Two of a drone's four propellers turn anticlockwise, seen from above, and this is that propeller: 200,000 a year, plus spares. Each must lift 0.28 N in hover and up to 0.55 N at 6,000 rpm, where 7 mN·m is available. It sits on a stem 5.4 mm across, and heights count from the stem's shoulder. A spigot 3.7 mm across, with flats 3 mm apart, rises 2.8 mm from there and has a pilot hole for a 1.4 x 5 mm screw with a 2.7 mm head. At blade height, 75 mm round the axis is free, and the housing below ends at -5.5 mm round the stem and at -3 mm under the blade tips, where the arm rises. The clockwise propeller fits the same stem, so a parent must be able to tell them apart; the arm below carries two small pips as its mark. Blades will strike furniture and fingers.

Slow, large blades need the least power, so I use most of the free circle: two blades, 137 mm across. The chord falls from 21 mm near the hub to 11 mm at the tip, and the pitch angle from 19° to 10°, because the tip moves faster.

Polypropylene bends in a knock where a stiffer plastic would snap, and it moulds thin. The blades are 1.15 mm thick near the root and 0.85 mm at the tip, with 0.7 mm edges that the melt still fills. The tips are rounded.

The hub's hole copies the spigot's flats with 0.04 mm of play per side, so the flats drive the blades. The screw's head sits in a 3.4 mm recess on top. The mould is gated on the axis, which fills both blades alike, and drilling the screw's hole removes the gate.

Two pips on the underside at each side of the hub match those on the arm.

CAD program (CadQuery, mm):

```python
"""Propeller B. Turns anticlockwise, seen from above. The origin lies on the rotor's axis, 47.6 mm below the stem's shoulder."""

import math
import cadquery as cq

WALL = 1.0
BLADE = [(0, (-6.4, 51.4), (6.4, 51.4), 2.6, 0), (3.1, (-6.4, 52.1), (6.4, 50.6), 2.3, 0.2), (6.3, (-6.4, 52.5), (6.9, 49.6), 1.8, 0.55),
         (9.4, (-6.4, 52.6), (9, 48.1), 1.4, 1), (12.6, (-6.4, 52.5), (13.6, 45.5), 1.15, 1.5), (68.8, (-5.7, 51.8), (5.5, 49.8), 0.85, 0.5)]
BLADE_TIP_R, BLADE_TIP_RAKE = 2.8, 1.6
BLADE_EDGE = 0.7  # as thin as the melt fills
HUB_FOOT_Z, HUB_RECESS_D, HUB_RECESS_Z, STEM_D = 47.6, 3.4, 51.3, 5.5
SPIGOT_D, SPIGOT_FLATS, SPIGOT_Z, HUB_HOLE_D = 3.7, 3, 50.4, 1.6
PIP_D = 1.2
PIP_HEIGHT = 0.4
PIP_PITCH = 2.2
HUB_PIP_X = 4.8


def tan(degrees):
    return math.tan(math.radians(degrees))


def level(z):
    return cq.Workplane("XY", origin=(0, 0, z))


def pin(d, z0, z1, draft):
    """A round feature of diameter d at z0, which narrows by the draft toward z1."""
    height = abs(z1 - z0)
    direction = cq.Vector(0, 0, 1 if z1 > z0 else -1)
    return cq.Solid.makeCone(d / 2, d / 2 - height * tan(draft), height, cq.Vector(0, 0, z0), direction)


def camber_line(r, leading, trailing, camber):
    """Points through the middle of the blade that points to -y, each with its share of the chord."""
    return [(f, cq.Vector(leading[0] + (trailing[0] - leading[0]) * f, -r, leading[1] + (trailing[1] - leading[1]) * f + 4 * camber * f * (1 - f)))
            for f in (0, 0.1, 0.3, 0.5, 0.7, 0.9, 1)]


def blade_section(r, leading, trailing, thick, camber):
    line = camber_line(r, leading, trailing, camber)
    body = lambda f: math.sin(math.pi * (f**0.75 if r else f)) ** 0.7 if 0 < f < 1 else 0
    top, bottom = [cq.Edge.makeSpline([point + cq.Vector(0, 0, way * (BLADE_EDGE + (thick - BLADE_EDGE) * body(f)) / 2) for f, point in line],
                                      parameters=[f for f, _ in line])
                   for way in (1, -1)]
    return cq.Wire.assembleEdges([top, cq.Edge.makeLine(top.endPoint(), bottom.endPoint()),
                                  bottom, cq.Edge.makeLine(bottom.startPoint(), top.startPoint())])


def double_flat(play):
    """The section of the spigot that drives a propeller."""
    return cq.Sketch().circle(SPIGOT_D / 2 + play).rect(SPIGOT_FLATS + 2 * play, 2 * SPIGOT_D, mode="i")


def clockwise_propeller():
    tip, (leading, _), (trailing, _) = BLADE[-1][:3]
    blade_end = (
        level(HUB_FOOT_Z)
        .polyline([(leading - 0.7, -tip + 6), (leading + 0.15, -tip + BLADE_TIP_RAKE), (trailing - 0.15, -tip + 0.1), (trailing + 1.8, -tip + 6)])
        .close()
        .extrude(8)
        .edges("|Z").edges("not >Y")
        .fillet(BLADE_TIP_R)
    )
    trim = level(HUB_FOOT_Z).center(0, 1 - tip).rect(24, 9).extrude(8).cut(blade_end)

    root, outer = [cq.Workplane(obj=cq.Solid.makeLoft([blade_section(*row) for row in rows]))
                   for rows in (BLADE[:-1], BLADE[-2:])]
    blade = root.union(outer.cut(trim))
    return (
        blade.union(blade.rotate((0, 0, 0), (0, 0, 1), 180))
        .union(cq.Workplane(obj=pin(STEM_D, HUB_FOOT_Z, BLADE[0][1][1], -1)))
        .cut(cq.Workplane(obj=pin(HUB_RECESS_D, HUB_RECESS_Z, HUB_RECESS_Z + 3, -2)))
        .cut(level(SPIGOT_Z).circle(HUB_HOLE_D / 2).extrude(HUB_RECESS_Z - SPIGOT_Z))
        .cut(level(HUB_FOOT_Z).placeSketch(double_flat(0.04)).extrude(SPIGOT_Z - HUB_FOOT_Z))
    )


def hub_pips(count):
    """Rows of pips along y, under the hub on both sides of the stem."""
    z = SPIGOT_Z + 0.1
    pip = pin(PIP_D, z + WALL / 2, z - PIP_HEIGHT, 5)
    return cq.Workplane("XY").rarray(2 * HUB_PIP_X, PIP_PITCH, 2, count).eachpoint(lambda loc: pip.moved(loc))


other_hand = clockwise_propeller().mirror("YZ")
propeller = other_hand.union(hub_pips(2))

result = propeller
```
